This upright carries the left half of a tall cabinet: 600 N of goods, plus a 6.5 kg door. We need 20,000 a year.

Measure back from the finished front edge and up from the floor, in mm.
- It stands on 3 mm glides. Tape 1 mm thick covers its front and top edges. Finished top at 1800; the back panel bears at 278.5.
- Cross panels centred at heights 98, 945 and 1792. Each has bolts with 11 mm of thread for 5 mm holes at 69 and 209.5, and 8 mm dowels entering 10 mm at 37 and 241.5.
- Plinth dowels, same size, at 10, heights 30.5 and 62.5.
- Shelf pins, 5 mm, entering 7.5 mm, at 37 and 241.5; heights 360.5, 648.5, 1224.5 and 1512.5, with spare positions 32 above and below.
- Hinge-plate screws, 3.5 mm, entering 12.1 mm, at 37; 16 above and below heights 193, 753, 1137 and 1697.
- The outer face shows and stays whole.

Everything attaches from inside and the outer face must stay whole, so board thickness is set by the deepest blind hole. I use 16 mm melamine-faced MDF. The hinge-screw pilots, 2.5 mm across and 12.2 mm deep, leave 3.8 mm of board, and the 11.5 mm bolt holes leave 4.5 mm. A drill point takes that down to about 3 mm, which is as thin as I want it.

Strength in compression is no issue: 600 N on 277.5 x 16 mm is under 0.2 MPa.

The panel is sawn to 277.5 x 1,796 mm, which leaves room for the tape and the glides. All 46 holes are in one face, so a drilling jig bores them without turning the panel. The cross panels' front dowels, the front pins and the hinge screws share the row 37 mm from the front. Dowel holes are 10.5 mm deep and pin holes 9.5 mm, a little deeper than what enters them, so that nothing bottoms before it seats.

The model, in FreeCAD:

```python
"""Left side. Inner face on z = 0; x runs back from the front edge, y up from the floor."""

import FreeCAD as App
import Part
from FreeCAD import Vector

HEIGHT = 1800
DEPTH = 300  # with doors and back
BOARD = 16
BACK_T = 3
BAND = 1
GLIDE_H = 3
DOOR_BOTTOM = 90
DOOR_OFF = 2.5  # between door and carcass
PLINTH_SET = 2  # behind the sides' front edges
REAR = DEPTH - BOARD - DOOR_OFF - BACK_T
PANEL_W = REAR - BAND
MID = (HEIGHT + DOOR_BOTTOM) / 2
SIDE_L = HEIGHT - BAND - GLIDE_H
PLINTH_H = DOOR_BOTTOM - GLIDE_H
CROSS_Z = [DOOR_BOTTOM + BOARD / 2, MID, HEIGHT - BOARD / 2]  # bottom, fixed shelf, top
GRID, ROW = 32, 37  # System 32: hole pitch, and first row from the edge
BOLT_PILOT = 5
BOLT_DEPTH = 11.5
DOWEL_D = 8
DOWEL_SIDE_DEPTH = 10.5
DOWEL_Y = [ROW, REAR - ROW]
CAM_Y = [ROW + GRID, REAR - ROW - GRID]
PLINTH_Y = PLINTH_SET + BOARD / 2
PLINTH_DOWEL_Z = [GLIDE_H + (PLINTH_H + k * GRID) / 2 for k in (-1, 1)]
BOLTS = [(y, z) for z in CROSS_Z for y in CAM_Y]
DOWELS = [(y, z) for z in CROSS_Z for y in DOWEL_Y] + [(PLINTH_Y, z) for z in PLINTH_DOWEL_Z]
PIN_D = 5
PIN_DEPTH = 9.5
SEAT_DEPTH = 2
SEAT_Z = SEAT_DEPTH - (BOARD + PIN_D) / 2
SHELF_PITCH = 9 * GRID
SHELF_Z = [MID + k * SHELF_PITCH for k in (-2, -1, 1, 2)]
PINS = [(y, z + SEAT_Z) for z in SHELF_Z for y in DOWEL_Y]
PIN_HOLES = [(y, z + k * GRID) for y, z in PINS for k in (-1, 0, 1)]
PILOT_D = 2.5
PILOT_DEPTH = 12.2
HINGE_Z = [MID + k for k in (-752, -192, 192, 752)]  # clear of the shelves
PLATE_SCREWS = [(ROW, z + k * GRID / 2) for z in HINGE_Z for k in (-1, 1)]

side = Part.makeBox(PANEL_W, SIDE_L, BOARD, Vector(BAND, GLIDE_H, -BOARD))

holes = []
for points, diameter, depth in (
    (BOLTS, BOLT_PILOT, BOLT_DEPTH),
    (DOWELS, DOWEL_D, DOWEL_SIDE_DEPTH),
    (PIN_HOLES, PIN_D, PIN_DEPTH),
    (PLATE_SCREWS, PILOT_D, PILOT_DEPTH),
):
    for x, y in points:
        holes.append(Part.makeCylinder(diameter / 2, depth, Vector(x, y, -depth)))

result = side.cut(holes)
Part.show(result)
```
